In a flooded thruster this part carries motor and shaft in the middle of a duct. Heights are from the duct's inlet, positive inward.

- Duct: four slots at 90 degrees, 4.8 mm wide, 34.9 mm from the axis at their floor, open to the inlet and 13.5 mm deep. A 2.2 mm tapping screw enters each radially at 8 mm.
- Stator: 8.06 mm bore, from 8 to 22 mm.
- Two flanged bearings, 5.5 mm outside and 5 mm long, for a 4 mm shaft; flanges seat at -9 and 24 mm.
- Propeller cup, 30 mm across, turns from 5.2 mm up.
- Nose cone below -9 mm: 25.8 mm bore, two 2.2 mm tapping screws 10 mm off the axis.
- Motor cable: 5 mm, parallel to the axis, 9 mm off it.
- 30 N thrust, 0.25 N m.
- 1,200 a year, fresh and sea water.

At 1,200 a year, a piece that joins hub, bearing tube and arms is worth moulding. It is black polycarbonate, drawn along the shaft; bearing seats and screw holes are drilled afterwards, so the mould needs no side cores.

A tube 8 mm outside carries the stator on a shoulder at 8 mm and a bearing at each end, 28 mm apart between centres. The hub is a 30 mm cup that ends at 4 mm, 1.2 mm clear of the propeller.

The hub lies mostly below the inlet, so the four arms sweep up at 40 degrees to reach their slots. They are ellipses, 4.4 mm across the flow and 11 mm along it. Square to its sweep an arm is 8.4 mm deep, so thrust bends it with 7.5 N x 20 mm over 31 mm³, about 5 MPa. Their tips slip into the slots from the inlet side.

A low ring centres the nose, and a 5.4 mm hole passes the cable.

The model, in build123d:

```python
"""Motor base. Hub cup with the bearing tube and four swept arms."""

import math
from build123d import *

HUB_R, HUB_WALL = 15, 2
ARM_T, ARM_CHORD, ARM_Z = 4.4, 11, 8
ARM_ROOT_R, ARM_KNEE_R, ARM_TIP_R, ARM_SWEEP = 13.6, 27, 34.7, 40
BASE_Z, BASE_TOP, BASE_WEB, BASE_PILOT = -9, 4, 2.5, 1.5
TUBE_D = 8
TUBE_TOP = 24
STATOR_Z = 8
BUSH_D = 5.5
BUSH_L = 5
LEAD_R = 9
LEAD_D = 5
NOSE_SCREW_R = 10
PILOT = {2.2: 1.75, 2.9: 2.3, 3.9: 3}
UP = (Align.CENTER, Align.CENTER, Align.MIN)
DOWN = (Align.CENTER, Align.CENTER, Align.MAX)
SIDES = (1, -1)


def half_section(*points):
    """The half section of a round piece through (radius, z) points."""
    with BuildSketch(Plane.XZ) as section:
        with BuildLine():
            Polyline(*points, close=True)
        make_face()
    return section.sketch


def arm_height(r):
    """Height of an arm's widest line: it is swept back as far as its knee."""
    return ARM_Z - max(ARM_KNEE_R - r, 0) * math.tan(math.radians(ARM_SWEEP))


drilled = True

inner, web, waist = HUB_R - HUB_WALL, BASE_Z + BASE_WEB, arm_height(HUB_R)
with BuildPart() as arm:
    for r in (ARM_ROOT_R, ARM_KNEE_R, ARM_TIP_R + 1):
        with BuildSketch(Plane.YZ.offset(r)):
            with Locations((0, arm_height(r))):
                Ellipse(ARM_T / 2, ARM_CHORD / 2)
    loft(ruled=True)
    with BuildSketch(Plane.XZ):
        Polygon((0, ARM_Z - 20), (ARM_TIP_R - 0.4, ARM_Z - 20), (ARM_TIP_R, ARM_Z), (ARM_TIP_R - 0.4, ARM_Z + 20), (0, ARM_Z + 20), align=None)
    extrude(amount=ARM_T, both=True, mode=Mode.INTERSECT)
with BuildPart() as base:
    revolve(half_section(
        (2.5, BASE_Z), (inner - 1.7, BASE_Z), (inner - 1.6, BASE_Z - BASE_PILOT), (inner - 0.3, BASE_Z - BASE_PILOT), (inner - 0.1, BASE_Z),
        (HUB_R - 0.1, BASE_Z), (HUB_R, waist), (HUB_R - 0.1, BASE_TOP), (inner, BASE_TOP), (inner - 0.2, web),
        (TUBE_D / 2 + 1.2, web), (TUBE_D / 2 + 1, STATOR_Z), (TUBE_D / 2, STATOR_Z), (TUBE_D / 2 - 0.15, TUBE_TOP), (2.5, TUBE_TOP), (2.25, STATOR_Z)), Axis.Z)
    with PolarLocations(0, 4):
        add(arm.part)
    with BuildSketch(Plane.XY.offset(web)):
        with PolarLocations(NOSE_SCREW_R + 0.8, 2, 90):
            SlotOverall(6.6, 5)
    extrude(amount=6.5, taper=1)
    with Locations((-LEAD_R, 0, web)):
        Cylinder(LEAD_D / 2 + 0.2, BASE_WEB + BASE_PILOT, align=DOWN, mode=Mode.SUBTRACT)
    if drilled:
        with Locations(Pos(0, 0, BASE_Z), Pos(0, 0, TUBE_TOP) * Rot(180, 0, 0)):
            Cylinder(BUSH_D / 2, BUSH_L, align=UP, mode=Mode.SUBTRACT)
            Cylinder(BUSH_D / 2 - 0.1, BUSH_L + 0.5, align=UP, mode=Mode.SUBTRACT)
        with Locations(*[(0, s * NOSE_SCREW_R, BASE_Z) for s in SIDES]):
            Cylinder(PILOT[2.2] / 2, 7.5, align=UP, mode=Mode.SUBTRACT)
        with Locations(*[Rot(0, 0, 90 * k) * Pos(ARM_TIP_R, 0, ARM_Z) * Rot(0, 90, 0) for k in range(4)]):
            Cylinder(PILOT[2.2] / 2, 6.6, align=DOWN, mode=Mode.SUBTRACT)

result = base.part
```
